Needed: 60,000 a year of one half of a drone's ball cage. The same piece serves as top and bottom. Measure z from the ball's equator and radii from its axis.

1. It stands on a joining ring at z 0.5, in a groove between radii 97.1 and 98.8. At 0°, 45° and so on, pairs of keys 18.5 apart locate it.
2. Eight hooks on the ring, 1.6° off the angles midway between the keys, reach outward from radius 96.9 to 98.0. Their undersides are at z 5.9 and their tops at 7.9.
3. Blade tips sweep to radius 90.5 between z 13 and 16 and need 5 mm of clearance.
4. Four rotors breathe through it, so it should be as open and light as it can be.
5. At one key position a battery slides out horizontally, between z 18 and 37. It is 28 wide from z 21.6 and 33 over its grips from z 23, but bevelled to 21 at z 19.6. Below that stand only two fins, 10 over both.
6. It takes 2.6 J on a hard floor, at any point.
7. Height at most 100.

Repeated knocks call for a material that bends and returns, so this is polypropylene, injection moulded with a 1.2 mm wall. The shell is an arc of 120 mm radius that closes in from the equator to a ring of 51.3 mm radius at the pole, 90 mm up. It therefore draws straight off its core.

Eight large openings, 60.6 mm wide, stand above the key positions. They pass the air, and one passes the battery. The posts below them are 18.2 mm wide, to stand between the keys.

Midway between posts, ovals 24 mm wide are cut off flat at z 5.7. That sill lies 0.2 mm under the hooks' barbs. The ovals' sides flare 20° both ways from a plane leaning 3°, where the two halves of the mould meet, so the side openings need no slides.

Arches beside the posts and small circles under the pole ring take out more material. The circles have a radius of 7.3 mm, and the webs between them and the gaps beside them are 3.5 mm wide, seen from above. Beside the large openings the webs narrow to 3.3 mm on the outer face and 2.1 mm on the inner. Circles of 8.8 mm radius would save 0.9 g, but would leave only 1.5 mm and 0.3 mm there, which is too thin for a part that is knocked at any point.

The model, in CadQuery:

```python
"""Cage half."""

import math
import cadquery as cq

DRAFT = 1  # degrees
SHUT_OFF = 3  # on windows in which the mould's halves shut on each other
CAGE_R, HALF_HIGH = 100, 90
CELLS = 8  # large openings in each half
CELL_TURN = 360 / CELLS
SHELL_R, SHELL_CENTRE, SHELL_WALL = 120, (-21.1, -6), 1.2  # the arc of each half
POLE_R, POLE_WIDE, POLE_HIGH = 51.3, 2.6, 2.2
LUG_WIDE, LUG_PROUD = 5, 0.8  # where a small circle joins the pole ring
LARGE_LOW, LARGE_HIGH, LARGE_WIDE = 16.5, 81, 60.6
OVAL_Z, OVAL_HIGH, OVAL_WIDE, OVAL_SILL = 19, 29, 24, 5.7
OVAL_FLARE = 20  # degrees: the ovals' sides are short flats, relieved both ways from the mould's parting
POST_WIDE, WINDOW_TO, WINDOW_CORNER = 18.2, 22.4, 1.6
WINDOW_ARCH_Z, WINDOW_ARCH = 47, (37, 33)  # half axes of the large opening's rim, seen from the side
CROWN_AT, CROWN_R, WEB = 61.3, 7.3, 3.5  # the small circles under the pole ring, seen from above; the large openings narrow their webs
GAP_ARCH_AT, GAP_ARCH, GAP_CORNER = 79.3, (19.8, 32), 1.2  # the large opening's rim, seen from above
FLANGE_THICK = 1
RIM_Z = FLANGE_THICK / 2


def polar(r, turn, across=0):
    """The point r out along the direction turn, and across to the left of it."""
    c, s = math.cos(math.radians(turn)), math.sin(math.radians(turn))
    return r * c - across * s, r * s + across * c


def shell_radius(z, inset=0):
    return SHELL_CENTRE[0] + math.sqrt((SHELL_R - inset) ** 2 - (z - SHELL_CENTRE[1]) ** 2)


def shell_arc(z0, z1, inset=0):
    return [(shell_radius(z, inset), z) for z in (z0, (z0 + z1) / 2, z1)]


def arch_corner(middle, axes, corner, room, tight, free):
    """The angle and point at which a rounded corner meets an elliptic arch, and the corner's centre.

    room gives a point's distance from the corner's other side; the angle lies between tight and free.
    """
    for _ in range(60):
        angle = (tight + free) / 2
        c, s = math.cos(math.radians(angle)), math.sin(math.radians(angle))
        foot = (middle[0] + axes[0] * c, middle[1] + axes[1] * s)
        across, up = axes[1] * c, axes[0] * s
        scale = corner / math.hypot(across, up)
        centre = (foot[0] + across * scale, foot[1] + up * scale)
        if room(centre) < corner:
            tight = angle
        else:
            free = angle
    return angle, foot, centre


def cage_skin():
    """The half ball as a solid."""
    start, middle, end = shell_arc(RIM_Z, HALF_HIGH - 1)
    ball = (
        cq.Workplane("XZ")
        .moveTo(*start)
        .threePointArc(middle, end)
        .lineTo(POLE_R, HALF_HIGH - 0.8)
        .lineTo(POLE_R - 0.3, HALF_HIGH)
        .lineTo(0, HALF_HIGH)
        .lineTo(0, RIM_Z)
        .close()
        .revolve(360, (0, 0), (0, 1))
    )
    lugs = (
        cq.Workplane("XY", origin=(0, 0, HALF_HIGH - 1.3))
        .polarArray(POLE_R + (LUG_PROUD - 1) / 2, CELL_TURN / 2, 360, CELLS)
        .rect(LUG_PROUD + 1, LUG_WIDE)
        .extrude(1.15, taper=15)
    )
    return ball.union(lugs)


def cage_room():
    """What lies inside the half ball and its pole ring."""
    bore, under = POLE_R - POLE_WIDE, HALF_HIGH - POLE_HIGH
    start, middle, end = shell_arc(RIM_Z - 1, under, SHELL_WALL)
    return (
        cq.Workplane("XZ")
        .moveTo(*start)
        .threePointArc(middle, end)
        .lineTo(bore + 0.1, under)
        .lineTo(bore, HALF_HIGH + 1)
        .lineTo(0, HALF_HIGH + 1)
        .lineTo(0, RIM_Z - 1)
        .close()
        .revolve(360, (0, 0), (0, 1))
    )


def large_opening():
    low, high = (cq.Vector(shell_radius(z), 0, z) for z in (LARGE_LOW, LARGE_HIGH))
    chord = cq.Plane((low + high) * 0.5, cq.Vector(0, 1, 0), cq.Vector(0, 1, 0).cross(high - low))
    return (
        cq.Workplane(chord)
        .workplane(offset=-5)
        .ellipse(LARGE_WIDE / 2, (high - low).Length / 2)
        .extrude(15)
    )


def oval_parting():
    """The plane on which the mould's halves meet in an oval."""
    along = math.sqrt(shell_radius(OVAL_Z, SHELL_WALL / 2) ** 2 - (OVAL_WIDE / 2) ** 2)
    lean = math.radians(SHUT_OFF)
    return cq.Plane(
        (*polar(along, CELL_TURN / 2), OVAL_Z),
        (*polar(0, CELL_TURN / 2, 1), 0),
        (*polar(math.cos(lean), CELL_TURN / 2), math.sin(lean)),
    )


def oval_opening():
    sections = [
        cq.Sketch()
        .rect(OVAL_WIDE + 2 * abs(out) * math.tan(math.radians(OVAL_FLARE)), OVAL_HIGH)
        .vertices()
        .fillet(OVAL_WIDE / 2 - 0.2)
        .moved(cq.Location(cq.Vector(0, 0, out)))
        for out in (-5, 0, 5)
    ]
    above_sill = cq.Workplane("XY", origin=(0, 0, OVAL_SILL)).box(
        3 * CAGE_R, 3 * CAGE_R, HALF_HIGH, centered=(True, True, False)
    )
    opening = cq.Workplane(oval_parting()).placeSketch(*sections).loft(ruled=True)
    return opening.intersect(above_sill)  # the sill that the hooks catch


def post_windows():
    """The arches on both sides of a post, open toward the joining ring."""
    inner, low = POST_WIDE / 2, -1
    c, s = math.cos(math.radians(DRAFT)), math.sin(math.radians(DRAFT))
    arch = (0, WINDOW_ARCH_Z)
    angle0, foot0, centre0 = arch_corner(
        arch, WINDOW_ARCH, WINDOW_CORNER, lambda p: (p[0] - inner) * c - (p[1] - low) * s, 270, 300
    )
    angle1, foot1, centre1 = arch_corner(
        arch, WINDOW_ARCH, WINDOW_CORNER, lambda p: (WINDOW_TO - p[0]) * c - (p[1] - low) * s, 320, 290
    )
    return (
        cq.Workplane("YZ", origin=(CAGE_R - 12, 0, 0))
        .moveTo(inner, low)
        .lineTo(centre0[0] - WINDOW_CORNER * c, centre0[1] + WINDOW_CORNER * s)
        .tangentArcPoint(foot0, relative=False)
        .ellipseArc(*WINDOW_ARCH, angle0, angle1)
        .tangentArcPoint((centre1[0] + WINDOW_CORNER * c, centre1[1] + WINDOW_CORNER * s), relative=False)
        .lineTo(WINDOW_TO, low)
        .close()
        .extrude(13)
        .mirror("XZ", union=True)
    )


def crown_openings():
    """A small circle and the gap above a large opening."""
    pole, web = POLE_R + 0.2, CROWN_R + WEB
    crown = polar(CROWN_AT, CELL_TURN / 2)

    def on_web(centre):
        """Where a corner with this centre meets the web."""
        part = web / (web + GAP_CORNER)
        return tuple(w + (p - w) * part for w, p in zip(crown, centre))

    def across(point):
        return point[0], -point[1]

    # the corners between the pole ring and the webs
    r0, r1 = pole + GAP_CORNER, web + GAP_CORNER
    turn = CELL_TURN / 2 - math.degrees(math.acos((r0**2 + CROWN_AT**2 - r1**2) / (2 * r0 * CROWN_AT)))
    pole_foot, web_start = polar(pole, turn), on_web(polar(r0, turn))

    # the corners between the webs and the large opening's rim
    angle, arch_foot, centre = arch_corner(
        (GAP_ARCH_AT, 0), GAP_ARCH, GAP_CORNER, lambda p: math.dist(p, crown) - web, 140, 180
    )
    web_end = on_web(centre)

    return (
        cq.Workplane("XY", origin=(0, 0, HALF_HIGH + 1))
        .moveTo(*across(pole_foot))
        .threePointArc((pole, 0), pole_foot)
        .tangentArcPoint(web_start, relative=False)
        .tangentArcPoint(web_end, relative=False)
        .tangentArcPoint(arch_foot, relative=False)
        .ellipseArc(*GAP_ARCH, angle, 360 - angle)
        .tangentArcPoint(across(web_end), relative=False)
        .tangentArcPoint(across(web_start), relative=False)
        .tangentArcPoint(across(pole_foot), relative=False)
        .close()
        .moveTo(*crown)
        .circle(CROWN_R)
        .extrude(-25)
    )


def make_cage_half():
    half = cage_skin().cut(cage_room())
    for opening in (large_opening(), oval_opening(), post_windows(), crown_openings()):
        for k in range(CELLS):
            half = half.cut(opening.rotate((0, 0, 0), (0, 0, 1), k * CELL_TURN))
    return half


result = make_cage_half()
```
